Two fingers of each prosthetic hand end in this segment, so we need 600 a year. Other fingers use other lengths.

Datum: the middle joint's pivot, x toward the tip, z toward the palm side.
- The tip lies about 35 mm out; keep the finger under 13 mm wide.
- Pivot: a 3 mm pin in two bronze bushes, 4.02 mm outside and 1.7 mm long, flanges 5 × 0.4 mm. The fork around them is 8.5 mm wide inside, and the joint turns 100°.
- Drive: two link plates, together 2.9 mm wide, on a 3 mm countersunk pin at x = −6.6, z = −5.3.
- A soft pad, moulded to suit your seat, covers the palm side from about x = 14. Under it lies a 5 mm force-sensing film, centred near x = 24, whose leads run back past the joint.

A grip presses 18 N on the pad at x = 24. The link's line passes at least 4.7 mm from the pivot. Sweat and splashes reach everything.

The grip makes 18 N × 24 mm = 430 N mm, so the link, whose pin lies on the back side of the pivot, pushes with up to 92 N. On the pin's two walls, less their countersinks, that is about 10 MPa. PA12 carries it, and powder printing gives the other finger lengths and an inner lead channel without tools. I build it with the pivots upright, so that they come out round, and lacquer it.

The heel narrows to 8 mm to enter the fork. A slot 3.4 mm wide takes the link plates. The bush seats are 4.2 mm: printed holes aren't exact enough to press into, so the bushes are bonded in line on a mandrel. Their flanges lie 0.3 mm deep and stand 0.1 mm proud, to run on the fork.

Under the pad only a thin nail would remain. A rib 5.4 mm wide and 2.8 mm high stiffens it, stands inside the pad and carries the sensor. The leads leave through a 2 mm groove in the rib and a 2.2 mm channel beside the link.

The part in CadQuery (millimetres):

```python
"""Distal."""

import math
import cadquery as cq

PIN_D = 3.0
BUSH_D = 4.0
BUSH_FLANGE = (5.0, 0.4)
BUSH_SUNK = 0.3
LINK_END = (-6.6, -5.3)  # the link's pin in the distal segment
CHEEK_W = 8.0
LINK_SLOT = 3.2
DISTAL_BASE = [(-12, -5.4, 5.4, -11.2, 3.5, -3, 0, 3.2, 5, 5), (-5, -5.7, 5.7, -10.6, 3.8, -3, 0, 3, 5, 5), (3, -5.8, 5.8, -9.5, 3.4, -3, 0, 2.6, 4, 4)]
DISTAL_TIP = [(9, -5.3, 5.3, -8.1, 1.6, -2.8, 0, 2.4, 2.6, 2.6), (13, -5.4, 5.4, -6.7, 2.4, -1.8, 0, 2.4, 2.5, 2.5), (18.5, -5.7, 5.7, -4.3, 4.6, 0, 0, 2.4, 2.5, 2.5),
              (23, -5.4, 5.4, -2.3, 4.9, 1, 0, 2.4, 2.5, 2.5), (26.5, -4.2, 4.2, -0.7, 3.9, 1.4, 0, 2.3, 2.3, 2.3), (28.3, -2.6, 2.6, 0.4, 2.8, 1.5, 0, 2.1, 2.1, 2.1),
              (29, -0.9, 0.9, 1.1, 1.9, 1.5, 0, 2, 2, 2)]
SENSOR_SEAT = ((21.5, -1.1), (14, -3.3))
TIP_RIB_W, TIP_RIB_H = 5.4, 2.8  # a rib inside the pad stiffens the nail and carries the sensor


def polar(r, angle):
    return r * math.cos(math.radians(angle)), r * math.sin(math.radians(angle))


def side_plane(y):
    """A workplane in (x, z) at y, extruding toward -Y."""
    return cq.Workplane("XZ", origin=(0, y, 0))


def corner(x, z):
    """The edge along Y at the corner (x, z) of a profile."""
    return cq.selectors.NearestToPointSelector((x, 0, z))


def evened(rows, count):
    """Rows at even steps, on curves that pass the given ones without overshooting."""
    steps = [math.hypot(b[0] - a[0], max(abs(v - u) for u, v in zip(a[1:5], b[1:5]))) for a, b in zip(rows, rows[1:])]
    rates = [[(v - u) / h for u, v in zip(a, b)] for a, b, h in zip(rows, rows[1:], steps)]
    slopes = [rates[0], *([2 * p * q / (p + q) if p * q > 0 else 0 for p, q in zip(a, b)] for a, b in zip(rates, rates[1:])), rates[-1]]
    out = []
    for i in range(count):
        s, k = i * sum(steps) / (count - 1), 0
        while k < len(steps) - 1 and s > steps[k]:
            s, k = s - steps[k], k + 1
        t, h = s / steps[k], steps[k]
        out.append([(1 + 2 * t) * (1 - t) ** 2 * a + t * (1 - t) ** 2 * h * p + t * t * (3 - 2 * t) * b + t * t * (t - 1) * h * q
                    for a, b, p, q in zip(rows[k], rows[k + 1], slopes[k], slopes[k + 1])])
    return out


def section(x, y0, y1, z0, z1, mid, crest, n_back, n_low, n_high):
    """Four quarters of superellipses round X."""
    points = []
    for k in range(24):
        c, s = polar(1, 15 * k + 270)
        n, centre, high = (n_back, (y0 + y1) / 2, z0 - mid) if s < 0 else (n_high if c > 0 else n_low, crest, z1 - mid)
        reach = (abs(c) ** n + abs(s) ** n) ** (-1 / n)
        y = centre + ((y1 if c > 0 else y0) - centre) * abs(c) * reach
        points.append(cq.Vector(x, y, mid + high * abs(s) * reach))
    return cq.Wire.assembleEdges([cq.Edge.makeSpline(points, periodic=True, parameters=list(range(25)))])


def fingertip(longer):
    """A smooth solid through the rows."""
    rows = DISTAL_BASE + [(row[0] + longer, *row[1:]) for row in DISTAL_TIP]
    return cq.Workplane(obj=cq.Solid.makeLoft([section(*row) for row in evened(rows, 28)]))


def tip_rib():
    """What the distal segment keeps inside the pad"""
    front, rear = ((x, z + TIP_RIB_H) for x, z in SENSOR_SEAT)
    return (
        side_plane(TIP_RIB_W / 2)
        .polyline([(5, -20), (5, 0.4), rear, front, (25, 0), (25, -20)])
        .close()
        .extrude(TIP_RIB_W)
        .edges(corner(*rear)).fillet(4)
        .edges(corner(*front)).fillet(1)
    )


def pad_zone(longer):
    """What the soft pad takes of a fingertip."""
    zone = (
        side_plane(8)
        .moveTo(31, -4)
        .lineTo(25.6, -2)
        .lineTo(25, 0)
        .lineTo(*SENSOR_SEAT[0])
        .lineTo(*SENSOR_SEAT[1])
        .spline([(11, -3.6), (8.2, -2.4), (7.6, 0.5), (7.8, 3)], includeCurrent=True)
        .lineTo(7.8, 8)
        .lineTo(31, 8)
        .close()
        .extrude(16)
    )
    return zone.cut(tip_rib()).translate((longer, 0, 0))


longer = 6

heel = (
    side_plane(8)
    .polyline([(-14, -13), (-4.5, -13), (-5.2, -10.4), (-12.4, -5.2), (-0.4, 4.2), (5, 1.6), (9, 1.6), (9, 8), (-14, 8)])
    .close()
    .extrude(16)
    .edges(corner(-12.4, -5.2)).fillet(3.2)
    .edges(corner(-0.4, 4.2)).fillet(3)
)
relief = (
    side_plane(8)
    .moveTo(6.2, 5)
    .spline([(5.8, 0.8), (4.2, -2.5), (0.5, -5.9), (-5.5, -10.2)], includeCurrent=True)
    .lineTo(-14, -13)
    .lineTo(-14, 5)
    .close()
    .extrude(8 - CHEEK_W / 2)
)
link_slot = (
    side_plane(LINK_SLOT / 2 + 0.1)
    .polyline([(-14, 6), (3, 6), (3, -1.8), (-3.2, -6.2), (-4.8, -13), (-14, -13)])
    .close()
    .extrude(LINK_SLOT + 0.2)
)

segment = (
    fingertip(longer)
    .cut(pad_zone(longer))
    .cut(heel)
    .cut(relief)
    .cut(relief.mirror("XZ"))
    .cut(link_slot)
)

for plane, y in (("ZX", CHEEK_W / 2), ("XZ", -CHEEK_W / 2)):
    segment = (
        segment
        # the bushes are bonded in, in line on a mandrel
        .copyWorkplane(cq.Workplane(plane, origin=(0, y, 0)))
        .pushPoints([(0, 0)])
        .cboreHole(BUSH_D + 0.2, BUSH_FLANGE[0] + 0.1 + 0.2, BUSH_SUNK, depth=CHEEK_W / 2)
        .copyWorkplane(cq.Workplane(plane, origin=(LINK_END[0], y, LINK_END[1])))
        .pushPoints([(0, 0)])
        .cskHole(PIN_D + 0.15, 4.7, 90, depth=4)
    )

# for the sensor's leads
way_out = (
    side_plane(3.2)
    .polyline([(-6, 0.2), (-2.6, -3.9), (3, -5), (10.5 + longer, -5.8), (10.5 + longer, -3.8), (3, -3.2), (-1.6, -2.3), (-4.6, 1.6)])
    .close()
    .extrude(2.2)
)
tabs = (
    side_plane(1.2)
    .polyline([(6, -5.5), (10.5, -5.3), (16, -1.4), (16, 1), (8.5, 1), (8.5, -3.5), (6, -3.5)])
    .close()
    .extrude(2)
    .translate((longer, 0, 0))
)

result = segment.cut(way_out).cut(tabs)
```
